Cables of a steered wheel lie in a flat spiral that winds and unwinds on top of a steel plate as the wheel turns ±130°. They need a smooth floor to slide on; 40 a year.

Datum is the steering axis. The plate is 410 square with a 180 mm hole. Ribs stand along its edges at x ±205, with weld beads up to 7 mm wide. Eight M10 cap screws on a 316 mm circle, the first at 22.5°, have 16 mm heads that stand 2 mm proud. A drum floor of 172 mm diameter turns in the middle, its top 3 mm above the plate. M6 threads for holding the sheet are at x ±185, y ±110. Two M6 clamp screws pass at x 160, y -162 and -144. Hexagon spacers, 10 across flats, stand at (150, 150), (-150, 150) and (-150, -150). Grease and dust are likely.

Cable jackets would scuff on painted steel and catch on the screw heads. A sheet of acetal is slippery without grease and hardly swells in damp.

It is 3 mm thick. That brings it level with the drum's floor and leaves the screw heads 1 mm below the surface, inside eight 17.5 mm holes, so the cables pass over them.

The sheet is 394 x 410, which keeps it 8 mm off each rib and clear of the weld beads. The middle hole is 176 mm, 2 mm clear of the drum all round.

Six 6.6 mm holes serve the holding and clamp screws, and three 14 mm holes let the spacers stand on steel, where plastic under them would creep. All of it is one flat laser-cut outline, with no tool to pay for.

CAD program (CadQuery, mm):

```python
"""Slide sheet."""

import cadquery as cq

COUNTERBORE = (17.5, 11)
OUTER_PCD = 316
ARM_HALF = 205
ARM_HOLE = 180
SPIRAL_R = (72, 182)
CLAMP_SCREWS = (20, 38)
SLIDE_T = 3
SLIDE_SCREWS = (370, 220)
ARM_CLAMP = (160, -SPIRAL_R[1])
LID_SPACERS = ((150, 150), (-150, 150), (-150, -150))
CLEAR = {3: 3.4, 4: 4.5, 5: 5.5, 6: 6.6, 8: 9, 10: 11, 12: 13.5, 14: 15.5, 16: 17.5}


def clamp_screws(place):
    return [(place[0], place[1] + y) for y in CLAMP_SCREWS]


def make_slide_sheet():
    """The spiral of cables slides on it."""
    return (
        cq.Workplane("XY")
        .box(2 * ARM_HALF - 16, 2 * ARM_HALF, SLIDE_T, centered=(True, True, False))
        .edges("|Z")
        .fillet(10)
        .faces(">Z")
        .workplane(origin=(0, 0, SLIDE_T))
        .hole(ARM_HOLE - 4)
        .polarArray(OUTER_PCD / 2, 180 / 8, 360, 8)
        .hole(COUNTERBORE[0])
        .rarray(*SLIDE_SCREWS, 2, 2)
        .hole(CLEAR[6])
        .pushPoints(clamp_screws(ARM_CLAMP))
        .hole(CLEAR[6])
        .pushPoints(LID_SPACERS)
        .hole(14)
    )


result = make_slide_sheet()
```
